Design the front of a small vehicle's camera turret: it holds the camera, protects its lens and comes off for access. Datum is the tilt axis on the centreline, x rearward. It butts against the turret at x -43, where the section is 56 wide up to z 7.6, then narrows to 45 at the roof, z 19; the underside is at z -21. Nuts wait behind that face for three M3 screws along x: one at y 0, z 13.8, and two at y ±19.2, z -11.6. The camera is 22 square and 13 deep, 12 g, with its case front at x -63 and its lens at z -4.6; the lens hood is 18.6 across and reaches 15.5 ahead of the case. A foam pad on the turret pushes the camera forward. Tilted 11° down, the front must clear a deck that lies 30 below the axis and falls by 5.4° from 21 ahead of it. Fifty a year.

The foam pushes the camera, so the cover only needs a square seat and a stop. The seat is 22.4 wide and open to the rear; the camera goes in from behind and bears on the front wall. A 19 mm bore takes the hood, and the face at x -78.5 ends flush with the hood, so the cover shares the blow of a flat obstacle.

The underside rises toward the front, and the lower front edge is cut back, which keeps it off the deck at full depression. The sides taper with it.

Three screws run lengthwise in tubes that stand in the hollow. Their heads sit deep in 6.2 pockets and pull the seam shut from the front, so the camera comes out without opening the rest of the turret. Walls are 2, and a 0.3 chamfer marks the seam. The face runs from z -16.1 to z 6.9, which leaves 2 under the lens bore and 2 above it. With edges at z -14 and z 6 the bore would leave 1.1 above it and break through the lower edge by 0.1, and the hood would lie bare there. At full depression the lower edge clears the deck by 4. The cover is a PLA print, seam on the bed and lens upward, with supports.

CAD program (OpenSCAD, mm):

```openscad
// Camera cover.

$fn = 96;
eps = 0.01;

M3_HOLE = 3.4;
M3_BORE = 6.2;
FIT = 0.2;   // push fit
LEAD = 0.4;  // lead-in chamfer
WALL = 2;
SEAM = 0.3;
T_Y = 28;
ROOF_Y = 22.5;
ROOF_Z = 19;
PART_Z = 7.6;
BELLY_Z = -21;  // the underside clears the deck by 2 at full depression
JAW_Z = -19.2;
FACE_X = -78.5;
COVER_X = -43;
T_CORNER = 42;
T_TAIL = 59;
T_TAIL_Y = 12;
TURRET_SECTION = [[T_Y, BELLY_Z], [T_Y, PART_Z], [ROOF_Y, ROOF_Z]];
TURRET_SIDE = [
    [FACE_X, -16.1], [FACE_X, 6.9], [-70, 11.5], [-48.5, ROOF_Z], [39.5, ROOF_Z],
    [T_TAIL, 9.3], [T_TAIL, -2], [-24, -20], [COVER_X, BELLY_Z], [-70, JAW_Z]
];  // the face leaves a wall under and above the lens bore
TURRET_PLAN = [[FACE_X, 14.6], [-61, 25.3], [COVER_X, T_Y], [T_CORNER, T_Y], [T_TAIL, T_TAIL_Y]];
BOSS_D = 8.6;
LENS_D = 19;
LENS_Z = -4.6;
COVER_TOP_SCREW = [-48, 0, 13.8];  // at the head's seat
COVER_SIDE_SCREW = [-63.6, 19.2, -11.6];
SIDE_SCREWS = [for (s = [-1, 1]) [COVER_SIDE_SCREW.x, s * COVER_SIDE_SCREW.y, COVER_SIDE_SCREW.z]];
COVER_SCREWS = concat([COVER_TOP_SCREW], SIDE_SCREWS);
CAMERA_W = 22;
CAMERA_X = -63;

seat = CAMERA_W / 2 + FIT;

function reversed(points) = [for (i = [len(points) - 1 : -1 : 0]) points[i]];

// A whole cross-section from its right half.
function both_sides(half) = concat(half, [for (p = reversed(half)) [-p.x, p.y]]);

module block(xs, ys, zs) {
    translate([min(xs), min(ys), min(zs)])
        cube([abs(xs[1] - xs[0]), abs(ys[1] - ys[0]), abs(zs[1] - zs[0])]);
}

// A cylinder along x.
module rod(x0, x1, y, z, d) {
    translate([x0, y, z])
        rotate([0, 90, 0])
            cylinder(h = x1 - x0, d = d);
}

module prism(points, half, inset = 0) {
    linear_extrude(2 * half, center = true)
        offset(delta = -inset)
            polygon(points);
}

// The whole turret's outer form, from which the cover is cut; with an inset, the room in it.
module turret_body(inset = 0) {
    intersection() {
        rotate([90, 0, 0])
            prism(TURRET_SIDE, T_Y + 1, inset);
        rotate([90, 0, 90])
            prism(both_sides(TURRET_SECTION), -FACE_X + 1, inset);
        prism(concat([for (p = TURRET_PLAN) [p.x, -p.y]], reversed(TURRET_PLAN)),
              -BELLY_Z + 1, inset);
    }
}

// The cover's outer form, chamfered at the seam.
module shell() {
    hull() {
        intersection() {
            turret_body();
            block([FACE_X - 1, COVER_X - SEAM], [-T_Y - 1, T_Y + 1], [BELLY_Z - 1, ROOF_Z + 1]);
        }
        translate([COVER_X - SEAM, 0, 0])
            rotate([90, 0, 90])
                linear_extrude(SEAM)
                    offset(delta = -SEAM)
                        polygon(both_sides(TURRET_SECTION));
    }
}

// The camera's seat and the tubes of the three screws stand in the room
module room() {
    difference() {
        turret_body(WALL);
        block([FACE_X, CAMERA_X + 6], [-seat - WALL, seat + WALL], [BELLY_Z, ROOF_Z]);
        for (p = COVER_SCREWS)
            rod(FACE_X, COVER_X + 1, p.y, p.z, BOSS_D + 0.6);
        for (p = SIDE_SCREWS)
            block([FACE_X, COVER_X + 1], [p.y, sign(p.y) * T_Y], [p.z - 1, p.z + 1]);
    }
}

module lens_bore() {
    rod(FACE_X - 1, CAMERA_X + eps, 0, LENS_Z, LENS_D);
    translate([CAMERA_X - LEAD, 0, LENS_Z])
        rotate([0, 90, 0])
            cylinder(h = LEAD + eps, r1 = LENS_D / 2, r2 = LENS_D / 2 + LEAD + eps);
}

difference() {
    shell();
    room();
    block([CAMERA_X, COVER_X + 1], [-seat, seat], [LENS_Z - seat, LENS_Z + seat]);
    lens_bore();
    for (p = COVER_SCREWS) {
        rod(p.x - eps, COVER_X + 1, p.y, p.z, M3_HOLE);
        rod(FACE_X, p.x, p.y, p.z, M3_BORE);
    }
}
```
